The door of an outdoor electrical box turns and also slides up and down on two upright pins. This part joins the door to a pin. Both hinges use the same one, so 20,000 a year.

Datum: the pin's axis, at the middle of the leaf's height, door shut.

- Pin: 5 mm round, plated.
- Door: a 1.5 mm side flange whose outer face lies 4.3 mm from the axis, toward the door. Its free edge is 11 mm in front of the axis and it runs 15 mm forward from there. Two 3 mm rivets sit 17 mm in front of the axis, 6.5 mm above and below the middle.
- Travel: when the door is let down 20 mm, the leaf's lower end, 12.5 mm below its middle, lands on a crank in the pin.

A hand pressing on the open door puts 61 N on each hinge, square to the flange. One leaf may also have to carry the whole 151 N downward. Rain reaches it.

A strip curled round the pin makes bearing and mounting flange in one piece. It is 1.5 mm S355 steel, pierced, trimmed and curled in a progressive die, then tumbled and zinc plated.

The curl has a 5.6 mm bore, so the 5 mm pin slides and turns easily. It wraps 300 degrees and leaves a gap of under 1 mm, which the pin cannot pass. The leaf is 25 mm high, so its lower end meets the crank after the 20 mm drop.

The pull square to the flange decides the steel. At the rivets it bends the leaf with 61 x 17 = 1,037 N mm. Beside the 3.1 mm holes 18.8 mm of width remains, which gives 1,037 / (18.8 x 1.5² / 6) = 147 MPa. S355 yields at 355 MPa; soft sheet would be close to its limit.

The flat ends 22.5 mm from the axis, which leaves about 4 mm of metal beyond the rivet holes.

The part in OpenSCAD (millimetres):

```openscad
// Hinge leaf.

$fn = 96;

T = 1.5;
KNUCKLE_BORE = 5.6;
KNUCKLE_WRAP = 300;
KNUCKLE_R = KNUCKLE_BORE / 2 + T;
LEAF_H = 25;
LEAF_L = 22.5;
RIVET_Y = -17;
RIVET_PITCH = 13;
RIVET_HOLE = 3.1;

middle = KNUCKLE_R - T / 2;

function arc(r, from, to, n = ceil($fn * KNUCKLE_WRAP / 360)) =
    [for (i = [0 : n]) let (a = from + (to - from) * i / n) r * [cos(a), sin(a)]];

module bore(at, d, length = 4 * T) {
    translate(at)
        rotate([0, 90, 0])
            cylinder(d = d, h = length, center = true);
}

module profile() {
    polygon(concat(
        [[KNUCKLE_R, -LEAF_L]],
        arc(KNUCKLE_R, 0, KNUCKLE_WRAP),
        arc(KNUCKLE_BORE / 2, KNUCKLE_WRAP, 0),
        [[KNUCKLE_BORE / 2, -LEAF_L]]
    ));
}

module leaf() {
    difference() {
        linear_extrude(height = LEAF_H, center = true)
            profile();
        for (s = [-1, 1])
            bore([middle, RIVET_Y, s * RIVET_PITCH / 2], RIVET_HOLE);
    }
}

leaf();
```
